- Short upright lever over a robot's hip. A push rod works its top to raise and lower the leg.
- Datum: the hip's centre; heights are above it.
- Foot: stands on the top face of a 6 mm square brass bar, at 3 mm.
- Top: carries a link ball centred at 42 mm. The ball piece has a 2 mm upright bore and its lower face at 39 mm.
- A sloping brace, 2.5 mm round, meets the outer face at 35 mm.
- A stay, 2.5 mm round, lies along the rear face from 29 to 36 mm.
- All joints are made with silver solder and a torch.
- Rod force: 25 N level in walking, 83 N with the servo stalled and its horn upright, and about 260 N if the leg jams at the bottom of its travel.
- Quantity: six a year.

Both braces want a flat face to solder to, so I use square bar instead of round. The bar is stainless 304. Brass would take the solder more easily and tap better, but the torch leaves it too soft for a jammed leg.

Above the sloping brace the mast is a free stub, 7 mm long to the ball's centre. In 4 mm bar, less the M2 thread in its top, 25 N x 7 mm over 10.3 mm³ is 17 MPa, and a stall at 83 N gives 57 MPa. The 260 N jam gives 177 MPa, and soft brass yields at about 100, so a brass mast would bend. Stainless 304 yields at 205 MPa or more even when soft, so it holds the jam with about 16% to spare. It needs a flux for stainless under the silver solder, and taps more slowly.

The bar is sawn 36 mm long, from the root at 3 mm to the ball's seat at 39. The top is tapped M2, 5 mm deep, leaving 1 mm of wall at each flat. A 10 mm screw passes the 6 mm ball and holds in 4 mm of thread.

The model, in OpenSCAD:

```openscad
// Mast.

$fn = 96;

M2 = 2;
TAP_DRILL = 1.6;  // for M2
MAST = 42;  // hip to the lift ball
ROOT_BAR = 6;
MAST_BAR = 4;  // stainless 304; soft brass would bend if the leg jams
BALL_HALF = 3;

MAST_TOP = MAST - BALL_HALF;
MAST_THREAD = 5;
MAST_DRILL = 6.5;

eps = 0.01;

// Blind tapped hole, down from the origin: the thread at its major diameter, then the tap drill with its point.
module tapped(d, core, thread, drill) {
    rotate_extrude()
        polygon([
            [0, eps],
            [0, -drill - 0.3 * core],
            [core / 2, -drill],
            [core / 2, -thread],
            [d / 2, -thread],
            [d / 2, eps]
        ]);
}

module mast() {
    difference() {
        translate([-MAST_BAR / 2, -MAST_BAR / 2, ROOT_BAR / 2])
            cube([MAST_BAR, MAST_BAR, MAST_TOP - ROOT_BAR / 2]);
        translate([0, 0, MAST_TOP])
            tapped(M2, TAP_DRILL, MAST_THREAD, MAST_DRILL);
    }
}

mast();
```
